Round inductive switches, 8 mm in diameter, must be held beside a gripper's body, parallel to its axis, and stay adjustable along it. The holder sits on a seat 13 mm wide between its walls, flat over the middle 11.5 mm and with 0.76 mm radii in the corners, with its two M3 threads 14 mm apart across the axis and 4.5 mm deep; the switch's centre line lies 5.3 mm above the seat, midway between the threads, and nothing may stand more than 15 mm above the seat. Only the weight of switch and cable loads it, indoors and dry, and 2,000 are needed each year.

The load is tiny and the shape small, so a moulded clip is enough; 2,000 a year carry a simple tool. PA6-GF30 is stiff enough to grip and can still flex at a slit.

The block is 20.4 x 11.1 x 10.6 mm. It is parted at the height of the bore's centre, with 1° of draft both ways. One slide forms both the 8.1 mm bore and the slit.

The 1 mm slit runs from the bore out through one end, past one screw. That screw squeezes the bore on the switch, while the other only holds the block down. Loosening one screw therefore frees the switch for setting.

The screws are countersunk, so nothing stands above the block. Their holes lie 3.2 mm from the ends and the 6.8 mm countersinks break out there. Only 1.5 mm of plastic remains between each hole and the end, and 1.25 mm toward the bore, so the screws may be tightened to 0.2 N m at most. The one through the slit is only turned snug until a switch is in the bore: closing the empty slit, whose lips meet first at the end, 10.2 mm from the bore's centre, would turn the upper lip by 1 / 10.2 = 0.098 rad. The 1.25 mm wall over the bore bends over some 3.4 mm and would be strained by about 0.098 x 0.625 / 3.4 = 1.8%, over half of the 3% or so at which dry PA6-GF30 breaks.

The model, in CadQuery:

```python
"""Sensor clamp."""

import cadquery as cq

M3_CLEAR = 3.4
SEAT_R = 23.4
SENSOR_D, SENSOR_R = 8, 28.7  # takes an 8 mm inductive switch to IEC 60947-5-2
CLAMP_L, CLAMP_W, CLAMP_CORNER, CLAMP_DRAFT = 20.4, 11.1, 0.5, 1
CLAMP_MID = SENSOR_R - SEAT_R
CLAMP_H = 2 * CLAMP_MID
CLAMP_SLIT = 1
CLAMP_BORE = SENSOR_D + 0.1
CLAMP_SINK_D = 6.8
CLAMP_SCREW_XS = (-7, 7)

# A block, drafted both ways from its parting line
outline = cq.Sketch().rect(CLAMP_L, CLAMP_W).vertices().fillet(CLAMP_CORNER)
clamp = (
    cq.Workplane("XY", origin=(0, 0, CLAMP_MID))
    .placeSketch(outline)
    .extrude(CLAMP_MID, taper=CLAMP_DRAFT)
    .mirror("XY", (0, 0, CLAMP_MID), union=True)
)

# The switch's bore, slit on one side so that the screw there squeezes it
across = cq.Workplane("XZ", origin=(0, 0, CLAMP_MID))
bore = across.circle(CLAMP_BORE / 2).extrude(CLAMP_W, both=True)
slit = (
    across.center(CLAMP_L / 2, 0)
    .rect(CLAMP_L, CLAMP_SLIT)
    .extrude(CLAMP_W, both=True)
)
clamp = clamp.cut(bore).cut(slit)

clamp = (
    clamp.faces(">Z")
    .workplane(origin=(0, 0, CLAMP_H))
    .pushPoints([(x, 0) for x in CLAMP_SCREW_XS])
    .cskHole(M3_CLEAR, CLAMP_SINK_D, 90)
)

result = clamp
```
